- Closes the rear opening of a robot pedestal's cabinet, and carries everything that connects to the outside.
- Opening: 164 × 416 mm in a flat steel wall, which is 203 mm wide at the door's upper edge. From the opening's middle, M4 threads lie at x = ±91, y = −196, 0 and 196.
- To be fitted: an M22 emergency stop, an M22 network port, two sockets with M16 threads for corded hand units, a snap-in mains inlet (cut-out 27.5 × 47.5, panel 1.5 mm), an M4 earth stud, and an 80 mm fan with screws 71.5 apart.
- The fan blows out. Fresh air enters here too, and fingers must stay away from the blades.
- The stop has to be found at once, and takes hard blows.
- 150 a year.

All the work is in cut-outs, so one flat laser-cut sheet does it, with no bends. The snap-in inlet sets 1.5 mm, in DC01. At 200 × 452 mm the door laps the opening by 18 mm all round. That lap stiffens it and holds six Ø4.5 holes.

The stop's Ø22.5 hole is on the centre line near the top, 165 above the middle, away from the cables. The inlet, the network port and both hand-unit sockets are grouped at the bottom, so that leads hang down clear of the vents.

The fan sits 70 above the middle, behind nine slots 5 mm wide that follow its circle and keep fingers out. Below it, sixteen slots of 54 × 5 let air in. They have 4,200 mm² against 2,800 at the outlet, so the inlet doesn't throttle the fan.

The model, in build123d:

```python
"""Service door."""

import math
from build123d import *

CLEAR = {3: 3.4, 4: 4.5, 5: 5.5, 6: 6.6, 8: 9, 10: 11}  # ISO 273 medium
SHEET = 1.5
DOOR_W = 200
DOOR_H = 452
DOOR_LAP = 18


def mirrored(x, y):
    return [(x, y), (-x, y), (-x, -y), (x, -y)]


SOCKET_M = 16
DOOR_SCREWS = [(side * (DOOR_W - DOOR_LAP) / 2, k * (DOOR_H / 2 - 30)) for side in (1, -1) for k in (-1, 0, 1)]
STOP_AT, RELEASE_AT, FAN_AT, INLET_AT, PORT_AT, REMOTE_AT, EARTH_AT = (0, 165), (22, -135), (0, 70), (-50, -170), (50, -170), (0, -170), (0, -115)
STOP_HOLE, PORT_HOLE, REMOTE_HOLE, INLET_CUT = 22.5, 22.5, SOCKET_M + 0.5, (27.5, 47.5)
FAN_PITCH = 71.5
FAN_SCREWS = mirrored(FAN_PITCH / 2, FAN_PITCH / 2)

with BuildPart() as part:
    with BuildSketch():
        RectangleRounded(DOOR_W, DOOR_H, 10)
        with Locations(*DOOR_SCREWS, *[(FAN_AT[0] + x, FAN_AT[1] + y) for x, y in FAN_SCREWS], EARTH_AT):
            Circle(CLEAR[4] / 2, mode=Mode.SUBTRACT)
        for at, d in ((STOP_AT, STOP_HOLE), (RELEASE_AT, REMOTE_HOLE), (PORT_AT, PORT_HOLE), (REMOTE_AT, REMOTE_HOLE)):
            with Locations(at):
                Circle(d / 2, mode=Mode.SUBTRACT)
        with Locations(INLET_AT):
            Rectangle(*INLET_CUT, mode=Mode.SUBTRACT)
        for y in range(-32, 33, 8):  # the fan's outlet
            with Locations((FAN_AT[0], FAN_AT[1] + y)):
                SlotOverall(round(2 * math.sqrt(38 ** 2 - y ** 2)), 5, mode=Mode.SUBTRACT)
        with Locations((0, -50)), GridLocations(62, 10, 2, 8):  # air inlet
            SlotOverall(54, 5, mode=Mode.SUBTRACT)
    extrude(amount=SHEET)

result = part.part
```
